- Bonded round the upper part of a stainless needle, 2.4 mm outside, it stiffens the needle and lets an electromagnet pull it to and fro for stirring.
- Datum: the lower mouth of the tube in which the needle hangs.
- Magnet: beside the tube, from 4.5 to 19.5 mm above the mouth.
- Below: a guide fills the first 4 mm and takes the bare needle only.
- Above: a guide bored 3.1 mm at 83 to 87 mm, an O-ring of 3 mm bore and 1.5 mm cord just over it in a 5.5 mm seat, on which the needle pivots, and an insulator bored 3.2 mm from 161 mm up. The needle's hub begins at 173 mm.
- It goes in from above, together with the needle, and stays dry.
- One for each of 300 arms a year.

The needle's own 316 is hardly magnetic, so the sleeve must be. 430 stainless steel is, and it doesn't rust in a damp analyzer. As it stays dry, it needn't match the needle's resistance to reagents. It is thin tube, sawn to length, tapered at its lower end, deburred at both and passivated.

The outside is 3 mm: it slides through the 3.1 mm guide and fits the O-ring. The bore is 2.5 mm, which leaves 0.05 mm all round for epoxy on the needle.

The last 1 mm of the lower end tapers outside from 3 to 2.7 mm. A square end would cut the O-ring on its way in: the seat squeezes the ring to a bore of about 5.5 − 2 × 1.5 = 2.5 mm, so the sawn edge would meet 0.25 mm of rubber all round. The taper leaves 0.1 mm of wall at its tip, which would still catch the ring; so the epoxy is smoothed into a cone from there to the needle, 0.5 mm long to stay off the guide below.

The sleeve runs from 5 to 170 mm above the mouth. Its lower end stands 1 mm over the guide and covers nearly the whole magnet. Its upper end stops 3 mm short of the hub, clear of the weld.

A wall of 0.25 mm looks slight, but it lies far out: it adds 2.06 mm⁴ to the needle's 1.58, so the bonded length is 2.3 times as stiff if both had the same modulus.

CAD program (OpenSCAD, mm):

```openscad
// Needle sleeve. z runs up from its lower end, which lies 5 mm above the tube's mouth.
//
// ARMATURE_X gives its ends from a point 102 mm above the mouth.

$fn = 96;

HOLDER_END = 68;
ARMATURE_D = 3;
ARMATURE_BORE = 2.5;
ARMATURE_X = [-97, HOLDER_END];
ARMATURE_TIP = [2.7, 1];  // the lower end's taper, which opens the O-ring: diameter at the tip, length

// A solid about z from its half section, as [diameter, z].
module turned(profile) {
    rotate_extrude()
        polygon([for (p = profile) [p[0] / 2, p[1]]]);
}

bore = ARMATURE_BORE;
d = ARMATURE_D;
length = ARMATURE_X[1] - ARMATURE_X[0];

tip = ARMATURE_TIP[0];
taper = ARMATURE_TIP[1];

turned([[bore, 0], [tip, 0], [d, taper], [d, length], [bore, length]]);
```
